A robot's line wheel splits at its middle plane to let go of the conductor. Design the core for one half. The same piece must serve both halves: six a robot, 30 a year.

Distances run outward from the plane.
- Axle: a 12 mm pilot and a 34 x 5 mm flange whose face is at 12 mm, with three M4 threads on a 26 mm circle. The undriven half also takes a 12 mm bush, 8 mm long, in the same bore.
- A rubber tread is cured onto the rim: 80 mm across the floor of its groove, 100 mm at the flange, 20 mm wide.
- Three pointed steel pins (6 x 17 mm, shank 5 x 7 mm) on a 48 mm circle must reach nearly 8 mm past the plane and take the other half round, whatever angle the two meet at.
- A bearing cup, 34 mm across, begins at 19 mm.

Load: 400 N and 8 N m, in rain.

The halves can meet at any angle, so holes for the other half's pins would rarely line up. A ring groove does the job instead: 8 mm wide on the 48 mm circle, its floor 9.25 mm from the plane. The other pins' tips reach 7.75 mm in and run round until they touch this half's own.

Those stand in three reamed 5 mm holes through the 7.75 mm web behind the groove, offset 60° from the screws.

The front face stops 0.25 mm short of the plane, and the M4 heads are sunk 4.5 mm into it. A 36 mm recess takes the axle's flange. The back is dished to 17 mm, which clears the bearing cup by 2.

The rim steps out from 70 to 90 mm on a cone and leaves 5 mm of rubber under both groove and flange. It is 6061, with rim and bore turned in one chucking so that the tread runs true. Groove and holes follow on the mill.

CAD program (CadQuery, mm):

```python
"""Wheel hub. Each half's dogs run in the other's groove. Where two meet as the head shuts, their points turn the idler half aside."""

import cadquery as cq

CLEAR = {3: 3.4, 4: 4.5, 5: 5.5, 6: 6.6, 8: 9}
LEAD_IN = 0.5
TREAD_R = 40
RIM_R = 50
WHEEL_W = 20
WHEEL_GAP = 0.25
TREAD_T = 5
DOG_SHANK = (5, 7)
DOG_R = 24
DOGS = 3
DOG_ANGLE = 60
DOG_GROOVE, DOG_BACK = (8, 9), 17  # width and depth; the hub's back behind it
AXLE_D = 12
AXLE_FLANGE_Y = 12
AXLE_CIRCLE = 26


def turned(corners):
    """Revolves corners (radius, z) about z."""
    return cq.Workplane("XZ").polyline(corners).close().revolve(360, (0, 0, 0), (0, 1, 0))


HUB_RIM = [(TREAD_R - TREAD_T, WHEEL_GAP), (TREAD_R - TREAD_T, 6), (RIM_R - TREAD_T, 16), (RIM_R - TREAD_T, WHEEL_W)]
DOG_FLOOR = WHEEL_GAP + DOG_GROOVE[1]


def hub_blank():
    bore = AXLE_D / 2
    return turned([
        (bore, WHEEL_GAP + LEAD_IN),
        (bore + LEAD_IN, WHEEL_GAP),
        *HUB_RIM,
        (38, WHEEL_W),
        (33, DOG_BACK),
        (18, DOG_BACK),
        (18, AXLE_FLANGE_Y),
        (bore + LEAD_IN, AXLE_FLANGE_Y),
        (bore, AXLE_FLANGE_Y - LEAD_IN),
    ])


blank, half = hub_blank(), DOG_GROOVE[0] / 2
groove = turned([(DOG_R - half, 0), (DOG_R + half, 0), (DOG_R + half, DOG_FLOOR), (DOG_R - half, DOG_FLOOR)])
back = cq.Workplane("XY", origin=(0, 0, DOG_BACK))
front = cq.Workplane(cq.Plane(origin=(0, 0, WHEEL_GAP), xDir=(1, 0, 0), normal=(0, 0, -1)))

hub = (
    blank.cut(groove)
    .copyWorkplane(back)
    .polarArray(DOG_R, DOG_ANGLE, 360, DOGS)
    .hole(DOG_SHANK[0], DOG_BACK - DOG_FLOOR)  # reamed
    .copyWorkplane(front)
    .polarArray(AXLE_CIRCLE / 2, 0, 360, 3)
    .cboreHole(CLEAR[4], 8, 4.5, AXLE_FLANGE_Y)
)

result = hub
```
